Design the saddle that stands a plug-in box off its busway duct. The duct's face lies 30 mm behind the box's back, which is 300 x 250 mm.

Datum: x from the box's back face, negative toward the duct; y from the line end; z from the middle.
- A moulding passes through the face at y 25.5 to 91.5, z -79.3 to 70. Its flange is held by M4 screws at y 16 and 101, z ±70.
- A locking hook, 3 mm thick, passes through at z 82.8 and sweeps y 55 to 75.
- An earth spring sits on the side at z 90, with M4 screws at x -20, y 39 and 63. It earths the box, so its foot, 14 mm along x and 38 mm along y and centred between the screws, must sit on bare steel.
- Two guide plates, 71 mm wide and centred on y 51, are welded on at z ±111. Each has an 18 mm foot that lies parallel to the box's back.

The whole unit hangs from the guide plates: 150 N, plus 250 N from the operating stick. Indoors, dry; 3,000 a year.

A hat section does both jobs. Its crown meets the duct 30 mm out, and its flanges lie on the box for welding. I fold it from 1.52 mm DC01, laser cut, with eight bends, and powder coat it with the box. The earth spring's seat, x -27 to -13 and y 32 to 70 on the side at z 90, is masked and stays bare, as paint there would cut the box off from earth.

The crown is 180 mm wide, so its side wall comes at z 90 where the earth spring sits. The flanges run on to z ±120 to carry the guide plates' feet, and end in 7 mm lips that stiffen them under the hanging load. The ends fold down too and close the hat. They stop 1 mm short of the box, so the flanges seat first.

The window is 67 x 152 mm and clears the moulding by 0.5 mm at both ends along y, and along z by 0.7 mm at the negative end and 2 mm at the positive one. The hook's slot is 24 x 4.2 mm, which leaves 2 mm beyond each end of its sweep. All six M4 threads are clinch nuts in 5.4 mm holes, as 1.5 mm sheet is too thin to tap.

CAD program (build123d, mm):

```python
"""Saddle."""

from build123d import *

SHEET = 1.52
PLATE = 3.04
BAR = 4.76
HALF, BEND = SHEET / 2, 2 * SHEET
PLAY = 0.3
CLINCH = {4: 5.4, 5: 6.4}
LENGTH = 300
SADDLE_DEPTH, SADDLE_TOP, SADDLE_INSET, LIP_TOP, LIP = 30, 90, 5, 120, 7
STAB_Y = 51
INSULATOR_SCREWS = [(y, z) for y in (-35, 50) for z in (-70, 70)]
ACCESS_PITCH, EARTH_X = 24, -20
ROD_Z = 86
HOOK_Z = ROD_Z - PLATE - PLAY / 2
LEVER_TAIL = 7
HOOK_Y = 62
CUT = Mode.SUBTRACT


def bent(plane, path, width, thickness=SHEET, radius=None):
    """Strip bent along a centre line, to the radius on that line; one thickness inside unless given."""
    path = [Vector(point) for point in path]
    lefts = [Vector(a.Y - b.Y, b.X - a.X).normalized() for a, b in zip(path, path[1:])]
    mitres = [(a + b) * thickness / 2 / (1 + a.dot(b)) for a, b in zip(lefts[:1] + lefts, lefts + lefts[-1:])]
    radii = radius if isinstance(radius, list) else [radius or 1.5 * thickness] * len(path)
    with BuildPart() as strip:
        with BuildSketch(plane) as section:
            add(outline([p + m for p, m in zip(path, mitres)] + [p - m for p, m in zip(path, mitres)][::-1]))
            for corner, mitre, middle, before, after in zip(path[1:], mitres[1:], radii, lefts, lefts[1:]):
                inward = mitre if before.cross(after).Z > 0 else -mitre
                fillet(section.vertices().sort_by_distance(corner - inward)[0], middle + thickness / 2)
                fillet(section.vertices().sort_by_distance(corner + inward)[0], middle - thickness / 2)
        extrude(amount=width / 2, both=True)
    return strip.part


def outline(points, corner=0):
    with BuildSketch() as shape:
        with BuildLine():
            Polyline(points, close=True)
        make_face()
        if corner:
            fillet(shape.vertices(), corner)
    return shape.sketch


def panel(x0, x1, y0, y1, corner=0):
    return outline([(x0, y0), (x1, y0), (x1, y1), (x0, y1)], corner)


def circles(places, d):
    with BuildSketch() as shape:
        with Locations(*places):
            Circle(d / 2)
    return shape.sketch


def prism(plane, height, *shapes, taper=0, both=False):
    with BuildPart() as body:
        with BuildSketch(plane):
            add(shapes)
        extrude(amount=height, taper=taper, both=both)
    return body.part


def piercing(plane, *shapes):
    """What is punched out of the sheet that lies on the plane."""
    return prism(plane, BAR, *shapes, both=True)


def both_sides(half):
    return half + [(x, -y) for x, y in reversed(half)]


def flat_slot(start, end, z, play=PLAY):
    return panel(start, end, z - PLATE / 2 - play, z + PLATE / 2 + play)


crown, side, lip, end = HALF - SADDLE_DEPTH, SADDLE_TOP - HALF, LIP_TOP - HALF, SADDLE_INSET + HALF
with BuildPart() as saddle:
    hat = both_sides([(-LIP, lip), (-HALF, lip), (-HALF, side), (crown, side)])
    add(bent(Plane.XZ.offset(-LENGTH / 2), hat, LENGTH - 2 * (SADDLE_INSET + BEND) - 0.5))
    add(bent(Plane.XY, [(-1, end), (crown, end), (crown, LENGTH - end), (-1, LENGTH - end)], 2 * (SADDLE_TOP - BEND) - 0.5))
    nuts = circles([(STAB_Y + y, z) for y, z in INSULATOR_SCREWS], CLINCH[4])
    tail = flat_slot(HOOK_Y - LEVER_TAIL - 2, HOOK_Y + LEVER_TAIL + 8, HOOK_Z, 2 * PLAY)
    add(piercing(Plane.YZ.offset(crown), panel(STAB_Y - 26, STAB_Y + 41, -80, 72, 1), nuts, tail), mode=CUT)
    earth = [(EARTH_X, STAB_Y + side * ACCESS_PITCH / 2) for side in (1, -1)]
    add(piercing(Plane.XY.offset(SADDLE_TOP), circles(earth, CLINCH[4])), mode=CUT)

result = saddle.part
```
